Job: steer a biopsy needle where it leaves the robot, and guard its point before use. The guide arrives sterile on the needle, is slid back into the robot's front plate by hand, and is thrown away after one patient.

- Needle: 1.6 mm across. Drawn back, its point lies 25 mm ahead of the plate's rear face and must be covered.
- Plate: 8 mm thick, with an 8 mm through bore and a 5 mm slit open to the top.
- It must stay put in use, yet come out by hand with 2 to 4 N.
- When the guide is put on the needle, or slid back over it into the plate, the point comes from behind and must find the fine bore.
- It works in an MRI scanner, so nothing magnetic.
- 40 a year go out with new robots.

A round part with a fine bore is a lathe job. Acetal turns well, slides well on the needle and isn't magnetic.

The guide is 27 mm long, so the drawn-back point lies 2 mm inside it. Only the front 12 mm or so is bored close, at 1.7 mm for the 1.6 mm needle. Behind that the bore is 3 mm, with a short cone between them that leads the point in.

Until it sits in the plate, the guide can't hold itself on the needle. Its bore is 0.1 mm wider than the needle and nothing else grips there, so by itself it can slip back and bare the point, or fall off. The designer of the sterile pack is therefore asked for a tray that holds the needle by both its hubs, and the guide in a pocket 27.5 mm long whose rear wall is notched for the needle. The pocket's end walls stop the guide both ways, with the point 10 mm inside, which is where it lies when the guide stands just ahead of the plate. No guide is sent out without that tray. Whoever lifts them out must keep hold of both until the guide is in the plate.

The 7.94 mm spigot fills the plate's thickness. A groove 2 mm wide and 5.5 mm across holds an O-ring of 1.5 mm cord. The gap to the bore is 1.25 mm, so the ring is squeezed by 17% and grips without a tool. A 14 mm flange stops against the plate on both sides of the slit. From there the outside tapers to 5 mm at the tip.

The part in build123d (millimetres):

```python
"""Needle guide. Sterile. It comes on the needle as the guard of its point, is laid in with it, and is slid back into the nose plate, where an O-ring grips."""

from build123d import *

GUIDE_RING = (5.5, 1.5)
GUIDE_SEAT = 8
NOSE_T = 8
GUIDE_L = 19
GUIDE_BORE_L = 12


def outline(*points):
    """A sketch through the points; a third number rounds that corner."""
    with BuildSketch(mode=Mode.PRIVATE) as sketch:
        with BuildLine():
            Polyline(*[p[:2] for p in points], close=True)
        make_face()
        for p in points:
            if len(p) > 2 and p[2]:
                fillet(sketch.vertices().sort_by_distance((p[0], p[1], 0))[0], p[2])
    return sketch.sketch


def turned(*points, mode=Mode.ADD):
    """A body of revolution about z from (radius, z) points."""
    revolve(Plane.XZ * outline(*points), Axis.Z, mode=mode)


GUIDE_GROOVE = (NOSE_T / 2 - 1, NOSE_T / 2 + 1)

end, funnel, spigot, (near, far) = NOSE_T + GUIDE_L, NOSE_T + GUIDE_L - GUIDE_BORE_L, GUIDE_SEAT / 2 - 0.03, GUIDE_GROOVE
with BuildPart() as part:
    turned((1.5, 0), (3.5, 0), (spigot, 0.5), (spigot, near), (GUIDE_RING[0] / 2, near), (GUIDE_RING[0] / 2, far), (spigot, far), (spigot, NOSE_T),
           (7, NOSE_T), (7, NOSE_T + 3), (2.5, end), (0.85, end), (0.85, funnel + 0.4), (1.5, funnel))

result = part.part
```
